Two leads enter a servo motor through windows with raw metal edges, under a plastic hood, and both the joint and the wires need protection from oil splashes and chafing; 20,000 motors are built a year. From the windows' common centre line, with x across and y forward, the windows are 12.6 and 9 mm wide at x 5.4 and -7.2, both 6.6 mm long in y with 2.5 mm corners, and cut 7.5 mm deep, right through a wall that is 3 to 5 mm thick where the wires run; they pass a row of wires 9 mm wide and one of 6.2 mm. The hood is 27 mm wide, ends at y 6.5, and stands 0.8 mm off the metal on two 6.4 mm feet at x ±18, while rubber plugs round the leads press down as far back as y -8.3; the metal ends at y -8.5.

Sealing the joint and covering the edges are one job if the gasket reaches into the windows, and that shape has to be moulded. NBR resists the oil.

- The flat part is 1 mm thick and is squeezed to 0.8 mm; the hood's feet stop it there.
- It is 29 mm wide, 1 mm beyond the hood at each side, and runs back to y -8.3, so the rubber plugs press on rubber and not on metal.
- Two ears with 6.8 mm holes fit over the feet and hold the gasket in place.
- Two sleeves reach 5 mm into the windows. Their 0.8 mm walls keep every wire off the metal edges, with 0.05 mm play so that they push in by hand. Deeper metal is left bare only at one end of each window, and lies behind the sleeves' inner faces.
- Inside, the sleeves leave 10.9 and 7.3 mm of width, enough for both rows of wires side by side.

The other face is plain, so the mould can part there.

CAD program (CadQuery, mm):

```python
"""Hood gasket."""

import cadquery as cq

WINDOW_L = 6.6
WINDOW_R = 2.5
GASKET_T = 1
SIGNAL_ROOM = 12.6
POWER_ROOM = 9
HOOD_FRONT = 6.5
HOOD_WALL = 1.8
HOOD_W = SIGNAL_ROOM + POWER_ROOM + 3 * HOOD_WALL
HOOD_SCREW_X = 18
HOOD_SCREW_Y = 0
FOOT_HOLE = 6.8
GROMMET_L = 5
GROMMET_END = WINDOW_L / 2 + GROMMET_L
LINER_T, LINER_L, LINER_PLAY = 0.8, 5, 0.05  # the gasket lines both windows, so that no wire touches metal
SIGNAL_X, POWER_X = (HOOD_W - SIGNAL_ROOM) / 2 - HOOD_WALL, HOOD_WALL - (HOOD_W - POWER_ROOM) / 2
WAYS = [(SIGNAL_X, SIGNAL_ROOM), (POWER_X, POWER_ROOM)]
HOOD_SPOTS = [(HOOD_SCREW_X, HOOD_SCREW_Y), (-HOOD_SCREW_X, HOOD_SCREW_Y)]


def window(x, room, inset, amount, both=False):
    return (
        cq.Workplane("XY", origin=(x, 0, 0))
        .rect(room - 2 * inset, WINDOW_L - 2 * inset)
        .extrude(amount, both=both)
        .edges("|Z")
        .fillet(WINDOW_R - inset)
    )


ears = (
    cq.Workplane("XY", origin=(0, HOOD_SCREW_Y, 0))
    .slot2D(2 * HOOD_SCREW_X + FOOT_HOLE + 4, FOOT_HOLE + 4)
    .extrude(GASKET_T)
)
foot_holes = cq.Workplane("XY").pushPoints(HOOD_SPOTS).circle(FOOT_HOLE / 2).extrude(GASKET_T)

gasket = (
    cq.Workplane("XY", origin=(0, (HOOD_FRONT + 0.8 - GROMMET_END) / 2, 0))
    .rect(HOOD_W + 2, HOOD_FRONT + 0.8 + GROMMET_END)
    .extrude(GASKET_T)
    .edges("|Z")
    .fillet(1)
    .union(ears)
    .cut(foot_holes)
)
for x, room in WAYS:
    gasket = gasket.union(window(x, room, LINER_PLAY, -LINER_L))
    gasket = gasket.cut(window(x, room, LINER_PLAY + LINER_T, LINER_L, both=True))

result = gasket
```
